- Housing of a three-jaw air gripper: cylinder, guides and mount. Heights from the mounting face; jaws at 90, 210, 330°.
- Adapter: M6 from below or M5 from above at 30, 150, 270° on a 53 mm circle; 4 mm dowels at 210 and 330°; 42 mm spigot, 2 high.
- Cap: 41.9 mm, rim 5.55 to 9.5, on a DIN 472 ring, size 42.
- Piston: 40 mm seal and guide ring, between 10 and 33.5.
- Rod: 12 mm, O-ring 12 x 2.
- Wedge: from 39 to 58.8; shoes 12.95 from the axis at 30, 150, 270°.
- Jaws: 10 wide from 38.8 up, travel 10; ribs 17.95 x 9.45, centred at 49.8.
- Cover: 41.4 mm, underside 59.2; M3 screws at radius 16.8, in line with the mounting screws.
- Two M5 fittings, 8 mm gaskets; T-groove switches, neck 5, foot 6.5.
- 8 bar; 240 N per jaw at height 94.
- 500 a year.

Bore, wedge pocket and guides must share one axis, so I make them in one piece of 6061-T6, turned from bar and then milled. Hard anodising gives the seals and the jaws' ribs a hard surface; the bore is honed before it and polished after.

The barrel is 62 mm across, which leaves 1.5 mm outside the M6 threads. The head grows to 83 mm to carry the ribs further out. Three flats at 31.1 mm cut it back over the mounting screws, and on two of them the switch grooves run the full height. Each screw seat just breaks through its flat, so a 5.2 mm window removes the thin edge.

The rib slots are cut 0.03 mm over 18 x 9.5 to allow for the coats. Between them, 9 mm of pocket wall remains for each wedge shoe. The ports sit 20° beside the front screw, clear of its thread. A round relief in the head makes room for the upper gasket.

The part in CadQuery (millimetres):

```python
"""Body."""

from math import cos, radians, sin, sqrt, tan
import cadquery as cq

barrel_d, body_h = 62, 61
head_d, head_z = 83, 33
head_chamfer, flat_chamfer, edge, small_edge = 1, 0.8, 0.5, 0.3
flat_r = barrel_d / 2 + 0.1  # the flats just clear the barrel
jaw_angles = (90, 210, 330)
front_angle = 270
rear_angles = (30, 150)
guide_w, guide_z, guide_chamfer = 10.4, 38.5, 0.3
coat_allowance = 0.03  # what the anodising and the jaw's nickel take from a guide's play
rib_slot_w, rib_slot_h, rib_slot_z = 18 + coat_allowance, 9.5 + coat_allowance, 45
bolt_circle_d, bolt_hole_d = 53, 5.5
bolt_seat_d, bolt_seat_depth, window_w = 9.5, 10, 5.2
base_thread, base_thread_depth, base_core_d, base_core_depth = 6, 12, 5.1, 15
dowel_d, dowel_depth, dowel_angles = 4, 5, jaw_angles[1:]  # H7, for ISO 2338 dowels
dowel_drill_d, dowel_drill_depth = 3.8, 6
switch_pitch, switch_floor_r = 18, 23.2
switch_neck_w, switch_foot_w, switch_foot_h = 5, 6.5, 1.8
port_angle, port_thread, port_mouth_d = front_angle + 20, 5, 5.4
open_port_z, close_port_z = 11.5, 32
port_relief_d, port_relief_z = 13, 34
port_seat_d, port_seat_r = 9, barrel_d / 2 - 0.3  # the gaskets' flat seats just clean up the barrel
port_thread_depth, port_drill_d, port_drill_depth = 6, 4.2, 7.5
airway_d, airway_end_r = 2, 19  # drillings into the two chambers
airway_rise = 1  # the upper one lies high in its port, beyond the piston seal's travel
bore_d, piston_travel = 40, 12
run_out_d, run_out_w = 40.6, 1.2  # for the hone; it also leads the upper airway round the piston
rod_bore_d = 12.3  # only the seal touches the rod
cap_seat_d, cap_float = 42, 0.2  # the float leaves the retaining ring room to spring into its groove
ring_z, ring_groove_d, ring_groove_w = 3.8, 44.5, 1.85  # edge margin and groove to DIN 472, size 42
lead_w, lead_h, short_lead_h = 0.4, 1, 0.7  # lead-ins for the seals
pocket_w, pocket_fillet = 26, 4.5  # a hexagon; its three walls between the jaws guide the wedge
rod_groove_d = 15.5
seal_groove_w = 2.5  # for the rod's O-ring
cap_top = 10
cap_step_h = 0.5
ring_t = 1.75
piston_h = 11.5
recess_d = 42
cover_proud = 0.2
cover_t = 2
screw_circle_d = 33.6
screw_d = 3
screw_clear_d = 3.6
screw_thread_depth, screw_drill_d, screw_drill_depth = 7, 2.5, 8.5
drill_point = 140
ceiling_z = cap_top + piston_h + piston_travel
rod_seal_z = (ceiling_z + guide_z) / 2
airway_zs = (open_port_z, close_port_z + airway_rise)
inlet_top = open_port_z + airway_d / 2 + 0.1  # the bore is relieved so that the seal clears the airway
cap_z = ring_z + ring_t
cap_h = cap_top - cap_z
cap_rim_h = cap_h - cap_step_h
cap_seat_z = cap_z + cap_rim_h + cap_float
cover_z = body_h + cover_proud - cover_t


def polar(r, angle, z=0):
    return (r * cos(radians(angle)), r * sin(radians(angle)), z)


def side_plane(angle, r, z=0):
    """Faces outward at that angle and radius, with its y up."""
    return cq.Plane(origin=polar(r, angle, z), xDir=polar(1, angle + 90), normal=polar(1, angle))


def point_h(d):
    """Height of a drill's point."""
    return d / 2 / tan(radians(drill_point / 2))


def revolved(outline):
    """The outline, as (radius, z), turned about the z axis."""
    return cq.Workplane("XZ").polyline(outline).close().revolve(360, (0, 0, 0), (0, 1, 0))


def turned(tool, angle):
    return tool.rotate((0, 0, 0), (0, 0, 1), angle)


def blind_hole(drill_d, depth, thread, thread_depth, mouth_d, flat=False):
    """A drilled hole down from z = 0, with its point or flat floor, its thread and its countersink."""
    r = thread / 2
    return revolved([(0, 0), (mouth_d / 2, 0), (r, r - mouth_d / 2),
                     (r, -thread_depth), (drill_d / 2, -thread_depth),
                     (drill_d / 2, -depth), (0, -depth - (0 if flat else point_h(drill_d)))])


def switch_outline(side, grow=0):
    """Corners of one switch groove as (radius, across), from its mouth round to its mouth."""
    mouth, floor, roof = flat_r + 1, switch_floor_r - grow, switch_floor_r + switch_foot_h + grow
    neck, foot = switch_neck_w / 2 + grow, switch_foot_w / 2 + grow
    half = [(mouth, neck), (roof, neck), (roof, foot), (floor, foot)]
    return [(r, side * switch_pitch / 2 + t) for r, t in half + [(r, -t) for r, t in reversed(half)]]


def guide_outline(width, end=0):
    """Corners of one slot of a guide as (radius, across), from its chamfered mouth in to end and out again."""
    mouth = sqrt(head_d ** 2 - width ** 2) / 2 - edge
    half = [(mouth + 2, width / 2 + 2), (mouth, width / 2), (end, width / 2)]
    return half + [(r, -t) for r, t in reversed(half)]


barrel_outline = [(barrel_d / 2 - edge, 0), (barrel_d / 2, edge), (barrel_d / 2, head_z),
                  (head_d / 2 - edge, head_z), (head_d / 2, head_z + edge)]
head_outline = [(head_d / 2, body_h - head_chamfer), (head_d / 2 - head_chamfer, body_h)]
bore_outline = [(cap_seat_d / 2 + lead_w, 0), (cap_seat_d / 2, lead_h),
                (cap_seat_d / 2, ring_z), (ring_groove_d / 2, ring_z),
                (ring_groove_d / 2, ring_z + ring_groove_w),
                (cap_seat_d / 2 + lead_w, ring_z + ring_groove_w),
                (cap_seat_d / 2, ring_z + ring_groove_w + short_lead_h), (cap_seat_d / 2, cap_seat_z),
                (bore_d / 2 + lead_w, cap_seat_z), (bore_d / 2 + lead_w, inlet_top),
                (bore_d / 2, inlet_top + short_lead_h), (bore_d / 2, ceiling_z - run_out_w),
                (run_out_d / 2, ceiling_z - run_out_w), (run_out_d / 2, ceiling_z)]
rod_bore_outline = [(rod_bore_d / 2 + small_edge, ceiling_z), (rod_bore_d / 2, ceiling_z + small_edge),
                    (rod_bore_d / 2, rod_seal_z - seal_groove_w / 2),
                    (rod_groove_d / 2, rod_seal_z - seal_groove_w / 2),
                    (rod_groove_d / 2, rod_seal_z + seal_groove_w / 2),
                    (rod_bore_d / 2, rod_seal_z + seal_groove_w / 2),
                    (rod_bore_d / 2, guide_z - small_edge), (rod_bore_d / 2 + small_edge, guide_z)]
recess_outline = [(recess_d / 2, body_h), (recess_d / 2, cover_z), (rod_bore_d / 2 + small_edge, cover_z)]
bolt_outline = [(0, body_h), (bolt_seat_d / 2 + small_edge, body_h), (bolt_seat_d / 2, body_h - small_edge),
                (bolt_seat_d / 2, body_h - bolt_seat_depth), (bolt_hole_d / 2, body_h - bolt_seat_depth),
                (bolt_hole_d / 2, base_core_depth),
                (base_core_d / 2, base_core_depth - point_h(bolt_hole_d) + point_h(base_core_d)),
                (base_core_d / 2, base_thread_depth), (base_thread / 2, base_thread_depth),
                (base_thread / 2, small_edge), (base_thread / 2 + small_edge, 0), (0, 0)]

screw_hole = blind_hole(screw_drill_d, screw_drill_depth, screw_d, screw_thread_depth, screw_clear_d)
port = blind_hole(port_drill_d, port_drill_depth, port_thread, port_thread_depth, port_mouth_d, flat=True)
dowel_hole = blind_hole(dowel_drill_d, dowel_drill_depth, dowel_d, dowel_depth, dowel_d + 2 * small_edge)

# Barrel, head, cylinder bore and cover recess, with the grooves for the ring, the hone and the rod seal
body = revolved(barrel_outline + head_outline + recess_outline
                + list(reversed(bore_outline + rod_bore_outline)))

# Pocket for the wedge, with a lead-in
pocket = (
    cq.Workplane("XY", origin=(0, 0, guide_z))
    .polygon(6, pocket_w / cos(radians(30)))
    .extrude(body_h - guide_z)
    .edges("|Z")
    .fillet(pocket_fillet)
)
inside_r = recess_d / 2 - 1
body = (
    body.cut(pocket)
    .edges(cq.selectors.BoxSelector((-inside_r, -inside_r, cover_z - 0.1),
                                    (inside_r, inside_r, cover_z + 0.1), boundingbox=True))
    .chamfer(edge)
)

# Three flats, chamfered along the top
flat = (
    cq.Workplane("XZ")
    .polyline([(flat_r, head_z), (head_d, head_z), (head_d, body_h),
               (flat_r - flat_chamfer, body_h), (flat_r, body_h - flat_chamfer)])
    .close()
    .extrude(head_d / 2, both=True)
)
for angle in (front_angle, *rear_angles):
    body = body.cut(turned(flat, angle))

# Jaw guides, chamfered along the top and at the mouth
for angle in jaw_angles:
    for width, z, height in ((guide_w, guide_z, body_h - guide_z), (rib_slot_w, rib_slot_z, rib_slot_h)):
        slot = cq.Workplane("XY", origin=(0, 0, z)).polyline(guide_outline(width)).close().extrude(height)
        body = body.cut(turned(slot, angle))
    body = body.cut(
        cq.Workplane(side_plane(angle, 0, body_h))
        .rarray(guide_w, 1, 2, 1)
        .polygon(4, 2 * guide_chamfer)
        .extrude(head_d)
    )

# Switch grooves, chamfered where the switches go in; they run on down the barrel
for side in (-1, 1):
    groove = cq.Workplane("XY").polyline(switch_outline(side)).close().extrude(body_h)
    groove_chamfer = (
        cq.Workplane("XY", origin=(0, 0, body_h - edge))
        .polyline(switch_outline(side))
        .close()
        .workplane(offset=edge)
        .polyline(switch_outline(side, edge))
        .close()
        .loft(ruled=True)
    )
    for angle in rear_angles:
        body = body.cut(turned(groove, angle)).cut(turned(groove_chamfer, angle))

# Mounting holes; a window takes away the thin edges where each seat breaks through its flat
bolt_hole = revolved(bolt_outline).translate((bolt_circle_d / 2, 0, 0))
window = (
    cq.Workplane("XY")
    .box(bolt_seat_d, window_w, bolt_seat_depth, centered=(False, True, False))
    .translate((bolt_circle_d / 2, 0, body_h - bolt_seat_depth))
)
for angle in (front_angle, *rear_angles):
    body = body.cut(turned(bolt_hole, angle)).cut(turned(window, angle))
for angle in dowel_angles:
    body = body.cut(dowel_hole.rotate((0, 0, 0), (1, 0, 0), 180).translate(polar(bolt_circle_d / 2, angle)))

# Chamfers round the windows
for angle in (front_angle, *rear_angles):
    body = body.cut(
        cq.Workplane(side_plane(angle, flat_r - small_edge, body_h))
        .rect(window_w, 2 * bolt_seat_depth)
        .workplane(offset=small_edge)
        .rect(window_w + 2 * small_edge, 2 * (bolt_seat_depth + small_edge))
        .loft(ruled=True)
    )

# Tapped holes for the cover
for angle in (front_angle, *rear_angles):
    body = body.cut(screw_hole.translate(polar(screw_circle_d / 2, angle, cover_z)))

# Air ports on their flat seats, of which the upper one is the floor of the relief, and the airways
for z, seat_d in ((open_port_z, port_seat_d), (port_relief_z, port_relief_d)):
    body = body.cut(cq.Workplane(side_plane(port_angle, port_seat_r, z)).circle(seat_d / 2).extrude(seat_d))
for z in (open_port_z, close_port_z):
    body = body.cut(port.val().moved(side_plane(port_angle, port_seat_r, z).location))
for z in airway_zs:
    body = body.cut(
        cq.Workplane(side_plane(port_angle, airway_end_r, z))
        .circle(airway_d / 2)
        .extrude(port_seat_r - airway_end_r)
    )

result = body
```
